When a switch opens 160 A at 415 V, the arc between the contacts has to be drawn away, split and cooled within a half-cycle or so. Three of these plates stand one behind another at each break, across the path of two copper bars that swing on an axis. The bars' tips reach a radius of 32.5 mm and pass through the plates' plane as a pack 11.6 mm thick, which may shift 0.5 mm either way. An insulating frame holds each plate by its edges in a slot 29.6 mm wide and 1.7 mm across, running from 41.4 to 23.8 mm from the axis and open at the outer end. One switch has 12 breaks, and 360,000 plates are needed a year.

The plate must attract the arc, so it is magnetic: mild steel, blanked from strip and zinc plated against rust. At 360,000 a year a flat blank with no further forming is the only sensible form.

It is 29.4 x 17.4 x 1.5 mm, which slides into the slot with 0.2 mm of play. A notch 20 mm wide opens toward the axis and lets the bars through with about 4 mm on each side. The steel around the notch distorts the arc's field and pulls the arc toward the closed end.

That end slopes from both sides to a 6 mm web in the middle, so the arc is led to the centre, away from the frame's plastic. The bars' tips still clear the slope by about 1.5 mm. Corners have radii of 1 to 2 mm for the die's sake.

CAD program (FreeCAD, mm):

```python
"""Arc plate. Its closed edge lies on y = 0, 41.2 mm from the bars' axis, and y runs toward that axis."""

import math

import FreeCAD as App
import Part
from FreeCAD import Vector

ARC_T = 1.5
ARC_H = 29.4
ARC_L = 17.4
ARC_NOTCH = 20
ARC_HALF = [(ARC_H / 2, 0, 1), (ARC_H / 2, ARC_L, 1), (ARC_NOTCH / 2, ARC_L, 1), (ARC_NOTCH / 2, 8.4, 2), (1, 6, 1)]


def symmetric(half):
    return half + [(-x, y, r) for x, y, r in half[::-1]]


def outline(corners):
    """The face inside corners (x, y, radius)."""
    points = [Vector(x, y, 0) for x, y, _ in corners]
    arcs = []
    for i, (x, y, radius) in enumerate(corners):
        corner = points[i]
        back = (points[i - 1] - corner).normalize()
        ahead = (points[(i + 1) % len(points)] - corner).normalize()
        half_angle = back.getAngle(ahead) / 2
        setback = radius / math.tan(half_angle)
        start = corner + back * setback
        middle = corner + (back + ahead).normalize() * (radius / math.sin(half_angle) - radius)
        end = corner + ahead * setback
        arcs.append((start, middle, end))

    edges = []
    for i, (start, middle, end) in enumerate(arcs):
        edges.append(Part.LineSegment(arcs[i - 1][2], start).toShape())
        edges.append(Part.Arc(start, middle, end).toShape())
    return Part.Face(Part.Wire(edges))


def stamping(corners, thickness):
    """A flat blank."""
    return outline(corners).extrude(Vector(0, 0, thickness))


ARC_PLATE = (symmetric(ARC_HALF), ARC_T)

result = stamping(*ARC_PLATE)
Part.show(result)
```
